- We need 8,000 a year of a guard that keeps loose wires off the encoders in a robot joint. It also carries the encoder's fixed parts.
- Datum: joint axis; z = 0 is the guard's underside.
- It rests on six M3 standoffs on a 130 mm circle, at 30°, 90° and so on. Further standoffs with M3 studs screw in from above.
- Below hangs a bearing hub, 30 mm across, with three M2 threads on a 25.4 mm circle at 60°, 180° and 300°. It must be free to shift 0.15 mm before it is tightened.
- Below also hangs a read head, 11 × 18 mm, centred at x = −20.5, with M2 threads at x = −17.5, y = ±4.
- Wires come up the axis with plugs that pass 10 mm, and are then held by a split grommet for a 10 mm hole.
- Upright plugs stand at x = 55, from y = −22 to 14.5. The one at y = 14.5 reaches z = 2.5, and wires arch up from all of them.
- The wires twist by 360° each way and must not chafe.

A plug and several wires rise through this level at the board's edge, so a full disc won't do. The guard is a 60 mm disc with six arms, each 8 mm wide, that reach the standoffs and leave the row of plugs free. The disc covers the read head, whose far corners lie at radius 27.5 mm.

It is flat and carries only small parts, so 1.5 mm 5052-H32 sheet is enough. At 8,000 a year a compound die pays: it cuts outline and holes in one stroke, which keeps them true to each other. Tumbling then takes the edges off, so that none cuts a wire.

The centre hole is 10 mm, for plugs and grommet. The M2 holes are 2.4 mm, so the hub can shift 0.2 mm each way and centre itself before its screws are tightened. Where the arms meet the disc, the corners have 4 mm radii.

The model, in build123d:

```python
"""Large cover plate."""

import math
from dataclasses import dataclass
from build123d import *

CLEARANCE = {2: 2.4, 2.5: 2.7, 3: 3.4, 4: 4.5, 5: 5.5, 6: 6.6, 8: 8.5}
CIRCLIP = {18: (1.2, 17, 3.9, 2.4), 22: (1.2, 21, 4.2, 2.8), 28: (1.5, 26.6, 4.7, 3.2), 30: (1.5, 28.6, 5, 3.5), 35: (1.5, 33, 5.6, 3.9)}  # DIN 471: thickness, groove, lug, back
BEARING_WIDTH, BEARING_SECTION = 7, 6  # series 68
EDGE_BREAK = 0.3
CABLE_BORE_R = 5
TUBE_BOSS_H = 4
SEAL_WIDTH = 4
HUB_LIP = 1.5
PLATE_T = 5
STAR_T = 1.6
STAR_DROP = 7
FRICTION_T = 1
SPRING_CONE = 0.3
BOARD_T = 1.6
BOARD_POST = 8
COVER_POST = 18
COVER_T = 1.5
RING_LIFT = 8
TUBE_RACE_W = 4
ENCODER_HUB_H = 6
ENCODER_BOLT_R = 12.7
ENCODER_SCREWS = 3
READER_X = -20.5
READER_SCREWS = 8
WIRE_HOLE_D = 2 * CABLE_BORE_R
COVER_ARM_W = 8
ROW_SOCKETS = BUS_TUBE, BUS_PORT, POWER_PORT, POWER_TUBE, MOTOR = "J1", "J2", "J3", "J4", "J5"  # wires come through the side port or the cable tube
SOCKET_INSET = 6
RATIO, GEAR_EFFICIENCY = 101, 0.75
RIM_INSET = 10.8
NECK = 5.5
SPIGOT = 3
BAND_SUNK = 1.3
WRIST_SPIGOT = 8
WRIST_GAP = 0.5


@dataclass(frozen=True)
class Size:
    """A joint module. Its origin is where its axis (z, toward the lid) meets that of its side port (x)."""
    name: str
    r: float  # housing
    out: float  # output face, below the origin
    port: float  # port face
    rim: float  # the lid's slanted rim, at the axis
    slant: float
    top: float  # the lid's crown
    blend: float
    lid_round: float
    posts: int  # lid screws
    post_r: float
    top_post: float
    clamped: bool
    wall: float
    neck_wall: float  # behind a seam
    spigot_r: float
    flange_t: float
    frame: int  # strain wave gear
    gear_r: float
    gear_bolt_r: float
    gear_screws: int
    brim_r: float
    spline_r: float
    spline_bolt_r: float
    spline_t: float
    bearing_t: float
    brim_t: float
    screw: int
    gear_screw_l: int
    output_screw_l: int
    web: float
    motor_r: float
    stack: float
    end_turns: float
    rotor_r: float
    rotor_d: float  # seats on the motor shaft
    journal_d: int
    cam_d: int
    brake_d: int
    brake_sheet: float  # the disc spring, which lets the brake slip above the peak torque, and below what the gear bears for a moment
    brake_free: float  # its free height
    pin_r: float
    pin_angle: float
    plate: float  # the bearing plate's underside
    plate_screws: int
    plate_screw: int
    cover_r: float
    bundle_d: float  # supply, bus and stop wires
    socket_row: tuple  # y of the sockets along the board's flat edge
    brake_socket: tuple
    encoder_socket: tuple
    motor_nm: float
    nm_per_amp: float  # rms; it makes 41.5 V between its leads at top speed
    rated_nm: float
    peak_nm: float
    speed: float

    face = property(lambda j: -j.out)
    end = property(lambda j: j.face + (NECK if j.clamped else WRIST_GAP))
    port_r = property(lambda j: j.r - 0.5)
    seat_r = property(lambda j: j.r - BAND_SUNK)
    tip_r = property(lambda j: j.seat_r - RIM_INSET)
    spline = property(lambda j: j.face + j.flange_t)
    bearing = property(lambda j: j.spline + j.spline_t + 0.5)
    brim = property(lambda j: j.bearing + j.bearing_t)
    gear_seat = property(lambda j: j.brim + j.brim_t)
    flex_r = property(lambda j: j.frame * 2.54 / 2)
    floor = property(lambda j: j.gear_seat + j.web)
    front = property(lambda j: j.floor - BEARING_WIDTH)
    seal = property(lambda j: j.front - HUB_LIP - SEAL_WIDTH)
    journal_r = property(lambda j: j.journal_d / 2)
    race_r = property(lambda j: j.journal_r + BEARING_SECTION)
    cam = property(lambda j: j.spline + 4.5)
    cam_top = property(lambda j: j.bearing + 5)
    cam_flat = property(lambda j: j.cam_d / 2 - 0.8)
    stator = property(lambda j: j.floor + 1 + j.end_turns)
    barrel_r = property(lambda j: j.motor_r + j.wall)
    star = property(lambda j: j.plate - STAR_DROP)
    brake_fitted = property(lambda j: j.brake_sheet + SPRING_CONE)
    brake_clip = property(lambda j: j.star + STAR_T + FRICTION_T + j.brake_fitted)
    brake_flat = property(lambda j: CIRCLIP[j.brake_d][1] / 2)
    rear = property(lambda j: j.plate + 1)
    plate_bolt_r = property(lambda j: j.motor_r + j.plate_screw + 1)
    plate_r = property(lambda j: j.post_r + 3.6)
    edge_x = property(lambda j: max(j.barrel_r, round(j.post_r * math.cos(math.pi / j.posts) + 4.5)))
    board = property(lambda j: j.plate + PLATE_T + BOARD_POST)
    board_top = property(lambda j: j.board + BOARD_T)
    cover = property(lambda j: j.board_top + COVER_POST)
    ring = property(lambda j: j.board_top + RING_LIFT)
    tube_top = property(lambda j: j.cover - ENCODER_HUB_H + TUBE_RACE_W + EDGE_BREAK)
    lid_seat = property(lambda j: j.cover + COVER_T + j.top_post)
    spigot = property(lambda j: SPIGOT if j.clamped else WRIST_SPIGOT)
    nose = property(lambda j: j.face - j.spigot)
    wire_mouth = property(lambda j: j.nose - (0 if j.clamped else TUBE_BOSS_H))
    output_seat = property(lambda j: (j.face if j.clamped else j.nose) + j.screw + 0.3)
    lead_z = property(lambda j: j.stator + j.stack + j.end_turns / 3)
    amps = property(lambda j: round(j.rated_nm / (RATIO * GEAR_EFFICIENCY * j.nm_per_amp), 1))
    sockets = property(lambda j: {ref: (j.edge_x - SOCKET_INSET, y) for ref, y in zip(ROW_SOCKETS, j.socket_row)})


LARGE = Size("Large", r=75, out=88, port=88, rim=57, slant=16, top=92, blend=11, lid_round=9, posts=6, post_r=65, top_post=17, clamped=True,
             wall=4, neck_wall=9, spigot_r=44, flange_t=12, frame=32, gear_r=71, gear_bolt_r=66, gear_screws=12, brim_r=54, spline_r=55, spline_bolt_r=50, spline_t=14,
             bearing_t=23.5, brim_t=3.5, screw=5, gear_screw_l=35, output_screw_l=30, web=5, motor_r=50, stack=35, end_turns=7.5, rotor_r=31,
             rotor_d=40, journal_d=30, cam_d=28, brake_d=35, brake_sheet=0.8, brake_free=1.8, pin_r=31, pin_angle=240, plate=32, plate_screws=4, plate_screw=4, cover_r=30,
             bundle_d=3.6, socket_row=(-22, -15, -7.8, 0.8, 14.5), brake_socket=(-14, -48), encoder_socket=(-31, 29), motor_nm=4.6, nm_per_amp=0.24, rated_nm=216, peak_nm=330, speed=120)


def polar(r, angle):
    return r * math.cos(math.radians(angle)), r * math.sin(math.radians(angle))


def angles(count):
    """Evenly spaced, half a step to each side of +x."""
    return [(k + 0.5) * 360 / count for k in range(count)]


def circle_of(r, count):
    return [polar(r, a) for a in angles(count)]


def reader_points():
    return [(READER_X + 3, side * READER_SCREWS / 2) for side in (-1, 1)]


j = LARGE

with BuildPart() as part:
    with BuildSketch() as plate:
        Circle(j.cover_r)
        with PolarLocations(j.post_r / 2, j.posts, angles(j.posts)[0]):
            SlotCenterToCenter(j.post_r, COVER_ARM_W)
        fillet([v for v in plate.vertices() if abs(math.hypot(v.X, v.Y) - j.cover_r) < 0.01 and abs(v.Y) > 0.01], 4)
        Circle(WIRE_HOLE_D / 2, mode=Mode.SUBTRACT)
        with Locations(*circle_of(j.post_r, j.posts)):
            Circle(1.6, mode=Mode.SUBTRACT)
        with Locations(*reader_points(), *circle_of(ENCODER_BOLT_R, ENCODER_SCREWS)):
            Circle(CLEARANCE[2] / 2, mode=Mode.SUBTRACT)
    extrude(amount=COVER_T)

result = part.part
```
